The electrical units of a printing machine are to be wired on the bench and then put into their control box together, on one carrier. The box is 256 × 398 mm inside with a flat floor; measured from its centre, M5 screws go through the floor at x = ±45 mm, y = −131.3 and 58.7 mm, and must stay reachable. The units weigh 1.7 kg: a power supply of 215 × 115 mm with M4 threads in its base, 150 × 50 mm apart; two motor drivers of 80 × 60 mm with M4 ears 92 mm apart; an 86 mm top-hat rail with M4 holes 50 mm apart and units 72, 85 and 99 mm long, in that order from the board outward; and a 150 × 90 mm circuit board on six M3 spacers, 70 × 80 mm apart. The carrier must be earthed. Yearly quantity: 20.

A flat plate of 244 × 376 mm drops into the box with at least 5 mm of space all round. I use 4.76 mm aluminium 6061-T6. It is thick enough to hold threads, nearly seven turns of M4, so the drivers, rail and board spacers need no nuts underneath. The plate can then lie flat on the floor.

The power supply has its threads in its own base, so it is screwed on from below. Those four holes are countersunk on the underside to keep it flat.

The supply takes one end, the two drivers lie side by side in the middle, and the board and the rail share the other end. This leaves the four 5.5 mm fixing holes free between the units, with a straight way down for the key. The order on the rail matters here: the 72 mm unit next to the board stops at y = −118, but the 99 mm one in its place would reach y = −131.5 and cover the hole at x = 45.

The plate is left bare, because an anodised skin would insulate the earth terminal, which has its own M4 thread in a corner.

The part in build123d (millimetres):

```python
"""Chassis."""

from build123d import *

SHEET_13 = 2.28
PLATE_5 = 4.76
CLEAR = {3: 3.4, 4: 4.5, 5: 5.5, 6: 6.6, 8: 9, 10: 11}  # ISO 273
DECK_YS = (-260, -70, 210)
BOX_Y = (DECK_YS[0] + DECK_YS[1]) / 2
STAND_SCREW = 45
STAND_WEB = 17
BOX_SCREWS = [(s * STAND_SCREW, y - BOX_Y - 2 * STAND_WEB - SHEET_13) for y in DECK_YS[:2] for s in (-1, 1)]
CHASSIS_W, CHASSIS_L = 244, 376
SUPPLY_AT = (0, 126)
DRIVERS_AT = ((-58, 10), (58, 10))
EARTH_AT = (100, -165)
SUPPLY_HOLES = (150, 50)
DRIVER_SIZE = (80, 60, 35)
EAR = 6
DIN_AT = (78, -82)
DIN_SCREW = 25
PCB_AT = (-42, -72)
PCB_HOLES = [(70 * i, 40 * j) for i in (-1, 0, 1) for j in (-1, 1)]
WAYS = {"+X": (0, 90, 0), "-X": (0, -90, 0), "+Y": (-90, 0, 0), "-Y": (90, 0, 0), "+Z": (0, 0, 0), "-Z": (180, 0, 0)}
DOWN = (Align.CENTER, Align.CENTER, Align.MAX)
BOTH = (-1, 1)


def at(x, y, z, way="+Z", sign=1):
    """A place whose own z points that way, or against it."""
    if sign < 0:
        way = ("-" if way[0] == "+" else "+") + way[1]
    return Location((x, y, z), WAYS[way])


def on(z, points, way="+Z"):
    return [at(x, y, z, way) for x, y in points]


def corners(length, width):
    return [(i * length / 2, j * width / 2) for i in BOTH for j in BOTH]


def drilled(d, depth, places):
    with Locations(*places):
        Cylinder(d / 2, depth, align=DOWN, mode=Mode.SUBTRACT)


def block(length, width, height, place=(0, 0, 0), r=0, mode=Mode.ADD):
    with BuildSketch(Plane(place)) as outline:
        if r:
            RectangleRounded(length, width, r)
        else:
            Rectangle(length, width)
    extrude(outline.sketch, height, mode=mode)


DRIVER_SCREWS = [(x + s * (DRIVER_SIZE[0] / 2 + EAR), y) for x, y in DRIVERS_AT for s in BOTH]
DIN_SCREWS = [(DIN_AT[0] + s * DIN_SCREW, DIN_AT[1]) for s in BOTH]
SUPPLY_SCREWS = [(SUPPLY_AT[0] + x, SUPPLY_AT[1] + y) for x, y in corners(*SUPPLY_HOLES)]
PCB_SCREWS = [(PCB_AT[0] + x, PCB_AT[1] + y) for x, y in PCB_HOLES]

with BuildPart() as plate:
    block(CHASSIS_W, CHASSIS_L, PLATE_5, r=6)
    drilled(CLEAR[5], PLATE_5, on(PLATE_5, BOX_SCREWS))
    drilled(4, PLATE_5, on(PLATE_5, DRIVER_SCREWS + DIN_SCREWS + [EARTH_AT]))
    with Locations(*on(0, SUPPLY_SCREWS, "-Z")):
        CounterSinkHole(CLEAR[4] / 2, 4.5, counter_sink_angle=90)
    drilled(3, PLATE_5, on(PLATE_5, PCB_SCREWS))

result = plate.part
```
